A colour sensor for a classroom robot has a small case, and this part closes it from behind and holds it to a building block.

Take the middle of the outer back face as datum, with heights into the case. The case is 40 x 20 mm with 2 mm corner radii. Its open edge is at 1.4 mm and its walls there are 1.4 thick. A circuit board, 1.0 mm thick, must lie with its underside at 2.8. Two tapping screws, 1.4 x 6 mm with heads 2.7 across and 1.16 high, pass through the board at (-11, -4) and (11, 4) into the case.

Behind, a building block lies flat against the part, so nothing else may stand out there. It offers a square socket of nominally 6.4 mm, centred at (-5, -5), for a stud up to 8 mm long. The socket narrows from 6.46 mm at its mouth to 6.35 at 5.8 deep, and is straight from there. The load is only the sensor's weight and a tug on its lead. 20,000 a year.

One stud does the holding: hollow, 6.45 mm square and 8 long, moulded on the back at the socket's place. It is 0.01 mm free at the socket's mouth and up to 0.04 mm larger than the socket deeper down, and ABS gives enough for that press fit. Being square, it also keeps the sensor from turning.

The plate is 1.4 mm thick and fills the case's outline. A rim, 1.2 mm thick and 1 high, fits inside the case's walls with 0.1 mm of play and locates the two, so the screws only have to clamp.

Two 5.4 mm bosses rise to 2.8 mm and carry the board. The same screws hold back, board and case together. Their heads sink into recesses 1.4 mm deep, below the face that lies on the block, and 1.4 mm of plastic remains under each head.

The stud points one way and the rim and bosses the other, so a plain two-part mould forms them without slides.

The model, in CadQuery:

```python
"""Sensor back. Two screws pass through it and the board into the case; a rim locates it."""

import math
import cadquery as cq

PITCH = 10
HALF = PITCH / 2
CUBE = 2 * PITCH
EDGE = 0.5                      # radius on the edges around the back face
DRAFT = 0.55
SOCKET = 6.4
GRIP = 0.05                     # the stud's root is this much over the socket's nominal size
STUD = SOCKET + GRIP
STUD_LONG = 8
STUD_HOLLOW = 4
LAND = 2.8                      # the root of the stud is straight for this length
STUD_NOSE, NOSE = 0.8, 6
SHELL = 1.2
HEAD_BOSS = 5
HEAD_RECESS = 3.1
SMALL_CLEAR = 1.6
LIP_HIGH = 1.0
LIP_PLAY = 0.05
SENSOR_LONG = 4 * PITCH
SENSOR_WIDE = CUBE
SENSOR_WALL = 1.4
SENSOR_STUD, SENSOR_SCREWS = (-HALF, -HALF), [(-11, -4), (11, 4)]
SENSOR_BOARD_Z = 2.8


def pins(places, d, z0, z1):
    """Round pins or holes without draft."""
    return cq.Workplane("XY", origin=(0, 0, z0)).pushPoints(places).circle(d / 2).extrude(z1 - z0)


def stud(long=STUD_LONG):
    """A hollow square stud on z = 0: a land and a drafted shank that grip, and a tapered nose."""
    nose = long - STUD_NOSE
    shank = STUD - 2 * (nose - LAND) * math.tan(math.radians(DRAFT))
    nose_angle = math.degrees(math.atan((shank - NOSE) / 2 / STUD_NOSE))
    hollow = (
        cq.Workplane(cq.Plane(origin=(0, 0, long), xDir=(1, 0, 0), normal=(0, 0, -1)))
        .rect(STUD_HOLLOW, STUD_HOLLOW)
        .extrude(long, taper=1)
    )
    return (
        cq.Workplane("XY")
        .rect(STUD, STUD)
        .extrude(LAND)
        .faces(">Z").workplane()
        .rect(STUD, STUD)
        .extrude(nose - LAND, taper=DRAFT)
        .faces(">Z").workplane()
        .rect(shank, shank)
        .extrude(STUD_NOSE, taper=nose_angle)
        .cut(hollow)
    )


def sensor_outline(z, high, inset=0):
    """The sensor's rounded outline, drawn up from height z."""
    return (
        cq.Workplane("XY", origin=(0, 0, z))
        .rect(SENSOR_LONG - 2 * inset, SENSOR_WIDE - 2 * inset)
        .extrude(high)
        .edges("|Z").fillet(max(2 - inset, 0.6))
    )


lip_inset = SENSOR_WALL + 2 * LIP_PLAY
lip = sensor_outline(SENSOR_WALL, LIP_HIGH, lip_inset).cut(
    sensor_outline(SENSOR_WALL, LIP_HIGH, lip_inset + SHELL)
)

back = (
    sensor_outline(0, SENSOR_WALL)
    .faces("<Z").edges().fillet(EDGE)
    .union(lip)
    .union(pins(SENSOR_SCREWS, HEAD_BOSS + 0.4, SENSOR_WALL, SENSOR_BOARD_Z))
    .cut(pins(SENSOR_SCREWS, HEAD_RECESS, 0, SENSOR_WALL))
    .cut(pins(SENSOR_SCREWS, SMALL_CLEAR, 0, SENSOR_BOARD_Z))
    .union(stud().rotate((0, 0, 0), (1, 0, 0), 180).translate((*SENSOR_STUD, 0)))
)

result = back
```
